Hold down the end of a dust cover band on the head of an air cylinder. The band is spring steel, 19.5 mm wide and 0.15 mm thick, and it reaches 10 mm onto the head from the barrel's end. The carriage's scrapers drag on it lightly at every stroke.

The seat is a pocket in the head's top, 10.5 mm long from the barrel's end, 33 mm wide and 3 mm deep, with 3 mm radii in its two outer corners. An open slot, 6 mm wide, runs along the head through the pocket's floor, under the middle of the band. Two M3 threads stand in the pocket's floor, 5 mm from the barrel's end and 11.5 mm either side of the band's centre. Button-head screws, 5.7 mm across, are at hand. Expect dust and occasional damp. 1,600 a year.

A flat plate across the band, screwed down outside its edges, is enough, so this is punched from 1.5 mm stainless 304 and tumbled.

It measures 10 x 32 mm and covers all of the band that lies on the head, with 0.5 mm left to the pocket at each end. Its outer corners have 3.5 mm radii and clear the pocket's 3 mm ones. The two 3.2 mm holes are 23 mm apart.

The band lies between the screws, where a thin plate would bow upward and press least. A rib embossed 0.7 mm high along that span stiffens it without thicker sheet. The rib's top stays below the pocket's rim.

The model, in FreeCAD:

```python
"""Band clamp. Its underside lies on z = 0, and x points away from the barrel, whose end is at x = -5."""

import FreeCAD as App
import Part
from FreeCAD import Vector

CLAMP_L, CLAMP_W, CLAMP_T, CLAMP_R, CLAMP_EDGE_R = 10, 32, 1.5, 3.5, 1
RIB_L, RIB_W, RIB_H, RIB_R = 12, 2.5, 0.7, 1
CLAMP_SCREW_Y = 11.5
CLAMP_HOLE = 3.2
RIB_ROOT = 0.5  # straight length below the rib's sloping sides


def upright_edges(shape, height, x):
    """The vertical edges of a block standing on z = 0, at the given x."""
    return [
        e for e in shape.Edges
        if abs(e.CenterOfMass.z - height / 2) < 1e-4 and abs(e.CenterOfMass.x - x) < 1e-4
    ]


clamp = Part.makeBox(CLAMP_L, CLAMP_W, CLAMP_T, Vector(-CLAMP_L / 2, -CLAMP_W / 2, 0))
clamp = clamp.makeFillet(CLAMP_R, upright_edges(clamp, CLAMP_T, CLAMP_L / 2))
clamp = clamp.makeFillet(CLAMP_EDGE_R, upright_edges(clamp, CLAMP_T, -CLAMP_L / 2))
for y in (-CLAMP_SCREW_Y, CLAMP_SCREW_Y):
    clamp = clamp.cut(Part.makeCylinder(CLAMP_HOLE / 2, CLAMP_T + 2, Vector(0, y, -1)))

# A rib is embossed between the screws
width, length, height = RIB_W + 2 * RIB_H, RIB_L + 2 * RIB_H, RIB_ROOT + RIB_H
rib = Part.makeBox(width, length, height, Vector(-width / 2, -length / 2, 0))
rib = rib.makeFillet(
    RIB_R + RIB_H,
    upright_edges(rib, height, -width / 2) + upright_edges(rib, height, width / 2),
)
rib = rib.makeChamfer(RIB_H, [e for e in rib.Edges if abs(e.CenterOfMass.z - height) < 1e-4])

clamp = clamp.fuse(rib.translated(Vector(0, 0, CLAMP_T - RIB_ROOT)))
clamp = clamp.cut(rib.translated(Vector(0, 0, -RIB_ROOT)))

result = clamp.removeSplitter()
Part.show(result)
```
